- A cooling fan draws air through a 56 mm round hole in the floor of a bench instrument. This part covers the hole from below and still lets the air in.
- Datum: the hole's centre, on the floor's underside. The bench is 20 mm below.
- Four M4 threads in the floor: 57 mm to left and right, 20 mm to front and rear.
- Four fan screws have heads 9.1 mm wide and 4 mm high, at ±25, ±25 mm.
- Four M4 screws hold the heat sink's spacers. Their heads, also under the floor, are 7.6 mm wide and 2.2 mm high, at ±43 mm to left and right and ±22 mm to front and rear.
- A 12 mm test finger must not get in, and a tissue lying on the bench must not seal the hole.
- The way in should have nearly the area of the hole.
- Hands reach under here when the instrument is carried, and cleaning fluid may run down to it.
- 2,000 a year.

The scoop is a shallow channel, closed below and open at the front and rear. Air enters sideways, so a tissue on the bench can't lie flat over the hole.

- **Height:** 13 mm outside, which leaves 7 mm to the bench. The slot inside is 11.8 mm high, too low for a 12 mm test finger and well clear of the 4 mm screw heads.
- **Width:** 93.6 mm inside. The two ends give 2 x 93.6 x 11.8 = 2,200 mm², against 2,460 mm² for the hole. A channel 60 mm wide outside would give only about 1,360 mm². The side walls pass just outside the heads of the spacers' screws: the upper bends curve away from them and leave about 0.7 mm, so the channel can't be made narrower.
- **Length:** 60 mm, which covers the hole with 2 mm over at each end.
- **Flanges:** 15 mm wide, with four 4.5 mm holes.

It is laser-cut from 1.21 mm steel and bent four times. Tumbling takes the sharp edges off for the hands that reach under, and powder coating keeps the plain steel from rusting.

The part in OpenSCAD (millimetres):

```openscad
// Air scoop.

$fn = 96;
eps = 0.01;

PANEL_T = 1.21;
M4_CLEAR = 4.5;
SIDES = [-1, 1];
SCOOP = [96, 60, 13];
SCOOP_BOLTS = [for (i = SIDES, k = SIDES) [i * 57, k * 20]];
FLANGE = 15;

x = SCOOP[0] / 2;
z = -SCOOP[2];

function xy(p) = [p[0], p[1]];
function unit(v) = v / norm(v);

// The arc that rounds a square corner p, on the way from a to b.
function bend(a, p, b, r) =
    let (u = unit(a - p), v = unit(b - p), c = p + r * (u + v), n = $fn / 4)
    [for (i = [0 : n]) c - r * (v * cos(90 * i / n) + u * sin(90 * i / n))];

// A closed outline; a third number rounds that corner.
module outline(corners) {
    n = len(corners);
    polygon([
        for (i = [0 : n - 1])
            let (p = corners[i])
            each len(p) == 2
                ? [p]
                : bend(xy(corners[(i + n - 1) % n]), xy(p), xy(corners[(i + 1) % n]), p[2])
    ]);
}

module holes(points, d, depth) {
    for (p = points)
        translate([p[0], p[1], -depth - eps])
            cylinder(d = d, h = depth + 2 * eps);
}

// The folded sheet; the inside radius of its bends is t.
module folded(t) {
    outline([
        // upper face
        [x + FLANGE, 0],
        [x - t, 0, 2 * t],
        [x - t, z + t, t],
        [t - x, z + t, t],
        [t - x, 0, 2 * t],
        [-x - FLANGE, 0],
        // lower face
        [-x - FLANGE, -t],
        [-x, -t, t],
        [-x, z, 2 * t],
        [x, z, 2 * t],
        [x, -t, t],
        [x + FLANGE, -t]
    ]);
}

difference() {
    rotate([90, 0, 0])
        linear_extrude(height = SCOOP[1], center = true)
            folded(PANEL_T);
    holes(SCOOP_BOLTS, M4_CLEAR, PANEL_T);
}
```
